A spring balancer swings through about 41° between two 40 mm thick cast walls, on one of these pins at each side. Counted from the wall's outer face, the pin passes a 60 mm bore through the wall, a 2 mm gap, and then a bronze bush 35 mm long with a 60.06 mm bore, where it carries half the balancer's 81 kN. It goes in from outside and must neither turn nor creep out; at one wall the outer face lies in a recess 142 mm wide and 12 mm deep, beyond which a moving link passes closely, so nothing may stand out of it. The yearly need is 40.

Wall, gap and bush add up to 77 mm, which is the shank's length. At 59.96 mm it slides into the wall by hand and runs in the bush with 0.1 mm of play.

The load of 40.5 kN acts in the middle of the bush, 19.5 mm from the wall. That makes 790 N m, or 37 MPa in a 60 mm shank. The bush sees 40,500 / (60 × 35) = 19 MPa. 42CrMo4 leaves ample strength and a harder surface than mild steel would.

A flange of 128 × 12 mm, turned in one piece with the shank, stops the pin from turning and creeping. It fills the recess to its rim, so its three M10 screws, on a 90 mm circle, are countersunk. Both walls take the same pin.

CAD program (build123d, mm):

```python
"""Trunnion pin."""

from collections import namedtuple
from math import cos, radians, sin
from build123d import *

SLIP = 0.04
ROD_D = 60
CUT = Mode.SUBTRACT
COARSE = {3: 0.5, 5: 0.8, 6: 1, 8: 1.25, 10: 1.5, 12: 1.75, 16: 2, 20: 2.5, 24: 3}
FINE = 1.5
WAYS = {"+X": ((1, 0, 0), (0, -1, 0)), "-X": ((-1, 0, 0), (0, 1, 0)), "+Y": ((0, 1, 0), (1, 0, 0)),
        "-Y": ((0, -1, 0), (-1, 0, 0)), "+Z": ((0, 0, 1), (1, 0, 0)), "-Z": ((0, 0, -1), (1, 0, 0))}
Holes = namedtuple("Holes", "plane spots d depth kind")  # kind: tap, fine (tapped x 1.5), drill, ream or sunk (for an ISO 10642 screw of d)


def facing(way, x=0, y=0, z=0):
    """The plane through a point that looks along an axis. On upright planes, y points down."""
    return Plane((x, y, z), x_dir=WAYS[way][1], z_dir=WAYS[way][0])


def polar(r, angle, x=0, y=0):
    return x + r * cos(radians(angle)), y + r * sin(radians(angle))


def circle_of(count, d, start=None, x=0, y=0):
    start = 180 / count if start is None else start
    return [polar(d / 2, start + 360 * k / count, x, y) for k in range(count)]


def oblong(x0, x1, y0, y1, r=0):
    return [(x0, y0, r), (x1, y0, r), (x1, y1, r), (x0, y1, r)]


def outline(corners, broken=0):
    """A sketch through corners (x, y) or (x, y, radius); radii up to broken become chamfers."""
    points = [c[:2] for c in corners]
    clockwise = sum(p[0] * q[1] - q[0] * p[1] for p, q in zip(points, points[1:] + points[:1])) < 0
    with BuildSketch() as sketch:
        Polygon(*(points[::-1] if clockwise else points), align=None)
        for x, y, *r in corners:
            if any(r):
                corner = sketch.vertices().sort_by_distance((x, y, 0))[0]
                if r[0] > broken:
                    fillet(corner, r[0])
                else:
                    chamfer(corner, r[0] / 2)
    return sketch.sketch


def turned(profile, mode=Mode.ADD, plane=Plane.XY):
    """Revolves corners (radius, height) about a plane's normal."""
    revolve(plane * (Plane.XZ * outline(profile, broken=12)), Axis(plane.origin, plane.z_dir), mode=mode)


def flank(steps, lead):
    """One side of a lathe profile from (z, d, z, d, ..., z), with a lead-in on every outside corner; lead is negative in a bore."""
    radii, heights, points = [d / 2 for d in steps[1::2]], steps[::2], []
    for k, r in enumerate(radii):
        for z, other, way in ((heights[k], k - 1, 1), (heights[k + 1], k + 1, -1)):
            free = r and lead and (other not in range(len(radii)) or (r - radii[other]) / lead > 1)
            points += [(r - lead, z), (r, z + way * abs(lead))][::way] if free else [(r, z)]
    return points


def stepped(outside, inside=None, lead=0.8, mode=Mode.ADD):
    turned(flank(outside, lead) + flank(inside or (outside[0], 0, outside[-1]), -lead)[::-1], mode)


def hole_profile(d, depth, kind):
    r = d / 2
    if kind in ("tap", "fine"):
        pitch = FINE if kind == "fine" else COARSE[d]
        wall = [(r, 0), (r, -depth), (r - pitch / 2, -depth), (r - pitch / 2, -depth - 3 * pitch)]
    elif kind == "sunk":
        wall = [(1.15 * d, 0), (r + 0.75, r + 0.75 - 1.15 * d), (r + 0.75, -depth)]
    else:
        wall = [(r, 0), (r, -depth)]
    return [(0, 0), *wall, (0, wall[-1][1] - 0.6 * wall[-1][0])]


def drill(*patterns):
    holes = []
    for plane, spots, d, depth, kind in patterns:
        with BuildPart() as hole:
            turned(hole_profile(d, depth, kind))
        holes += [plane.location * Pos(*spot) * hole.solid() for spot in spots]
    if holes:
        add(holes, mode=CUT)


def groove(size):
    """A ring groove: (the diameter that it is cut in, its floor's, from, to)."""
    turned(oblong(size[0] / 2 + (size[0] - size[1]) / 4, size[1] / 2, *size[2:]), CUT)


def lathe_piece(profile, *holes, grooved=None):
    with BuildPart() as part:
        stepped(*profile)
        if grooved:
            groove(grooved)
        drill(*holes)
    return part.part


SMALL_PIN_SPOTS = circle_of(3, 90, 90)
TRUNNION_PIN = ((-77, ROD_D - SLIP, 0, 128, 12),)
SMALL_PIN_HOLES = [Holes(facing("+Z", z=12), SMALL_PIN_SPOTS, 10, 13, "sunk")]

result = lathe_piece(TRUNNION_PIN, *SMALL_PIN_HOLES)
```
